A construction kit for children joins flat members with clamp blocks. This member serves in seven places in each robot, as chest, spine, shoulder, neck flanks and feathers, so 70,000 are needed a year.

Measured from the member's middle, x along it:

- Each block is 15 mm wide, grips a 1.6 mm sheet and has two 2.1 mm pegs 8 mm apart.
- At the ends, pegs enter at x = ±20, y = ±4.
- Along either side, at y = ±4, pairs of pegs enter at x = -4 and 4, at 4 and 12, or at 12 and 20, and likewise on the other half.
- A block's stop allows at most 3.25 mm of sheet beyond its pegs.
- As the spine it is clamped at one end. A stalled servo then bends it by 190 N mm at x = -12, the first line of pegs clear of the block.
- Children take it apart and rebuild it about 30 times.

I choose glass-epoxy laminate, FR4, 1.6 mm thick. It is drilled and routed in panels, so a new length in the kit costs no tool, and its holes don't wear under plastic pegs.

With 3 mm of sheet beyond the outer holes the strip is 46 × 14 mm, which keeps 0.25 mm clear of a block's stop. The corners are rounded to 1.2 mm.

Holes of 2.3 mm stand at x = 0, ±4, ±12 and ±20, in three rows at y = 0 and ±4. The outer rows take every pair of pegs asked for. The lines at ±8 and ±16 stay solid, since no peg lands there.

A line of three holes leaves 14 - 3 × 2.3 = 7.1 mm of width, with a section modulus of 3.0 mm³. The stalled servo's 190 N mm makes 63 N/mm² there. FR4 bears several times that.

The model, in OpenSCAD:

```openscad
// Strip frame.

$fn = 96;

GRID = 4;
FRAME_T = 1.6;
FRAME_HOLE = 2.3;
FRAME_EDGE = 3; // last hole to edge
FRAME_R = 1.2;

eps = 0.01;

function grid(rows, columns) = [for (i = rows, j = columns) [i, j]];

// A laminate frame, rows grid steps long and columns wide, with holes at the given grid points.
module frame(rows, columns, holes, edge = FRAME_EDGE) {
    difference() {
        linear_extrude(FRAME_T)
            offset(r = FRAME_R)
                square([rows * GRID + 2 * (edge - FRAME_R),
                        columns * GRID + 2 * (edge - FRAME_R)], center = true);
        for (p = holes)
            translate([p[0] * GRID, p[1] * GRID, -eps])
                cylinder(d = FRAME_HOLE, h = FRAME_T + 2 * eps);
    }
}

frame(10, 2, grid([-5, -3, -1, 0, 1, 3, 5], [-1, 0, 1]));
```
